A satellite antenna has to stand clear of a road robot's body, on a short upright at one corner. Ten a year.

Heights are from the middle of the lower clamp.
- Two clamps, each 14 mm high with a 25.2 mm bore, at 0 and 31 mm. Each has one M5 screw that presses on the upright.
- A collar with a 25.2 mm bore is bonded on, from 39 to 83 mm.
- The antenna's stud sits on the top end with a flange 4 mm thick. The antenna's seat must come to 395 mm. The stud's plug is made to suit your part.
- The antenna weighs 0.32 kg. Its 2.8 mm cable leaves from underneath and should run protected down to below the clamps. A rubber bush with a 12 mm hole, chosen to suit your part, is bonded into the lower end and keeps the cable off the edge.

Assume that someone grabs the top and pulls with 100 N. Rain, salt and sun.

The cable wants a hollow upright, and the clamps fix its outside at 25 mm. That makes it a drawn tube of 6061-T6, sawn to 398 mm and anodised black. Powder coat would add 0.12 to 0.2 mm to the diameter and could fill the 0.2 mm of play in clamps and collar; 0.02 mm of anodising adds about 0.02 mm. It needs no holes: the cable enters at the top and leaves at the bottom.

The length follows from the neighbours. The lower end is flush with the underside of the lower clamp, at -7 mm. The upper end is at 391, so the stud's flange brings the antenna to 395.

The wall is 2 mm. A pull of 100 N acts 353 mm above the upper clamp: 35 N m. The section of 25 x 21 mm has 770 mm³, so the stress is 46 MPa, and the top gives about 2 mm. The 21 mm bore leaves ample room for the cable and for the stud's plug.

CAD program (build123d, mm):

```python
"""Mast. Its lower end lies on z = 0, 7 mm below the middle of the lower clamp; the heights in MAST are above the road."""

from types import SimpleNamespace as Sizes
from build123d import *

MAST = Sizes(at=(-408, -518), d=25, wall=2, z=(470, 868), clamps=(477, 508), screws=(-538, -498), face=19, antenna=140, collar=516)
UP = (Align.CENTER, Align.CENTER, Align.MIN)


def disc(d, z0, z1, at=(0, 0), mode=Mode.ADD):
    with Locations((*at, min(z0, z1))):
        Cylinder(d / 2, abs(z1 - z0), align=UP, mode=mode)


def bore(d, z0, z1, at=(0, 0)):
    disc(d, z0, z1, at, Mode.SUBTRACT)


inside = MAST.d - 2 * MAST.wall
outside = MAST.d
z0 = 0
z1 = MAST.z[1] - MAST.z[0]

with BuildPart() as sleeve:
    disc(outside, z0, z1)
    if inside:
        bore(inside, z0, z1)

result = sleeve.part
```
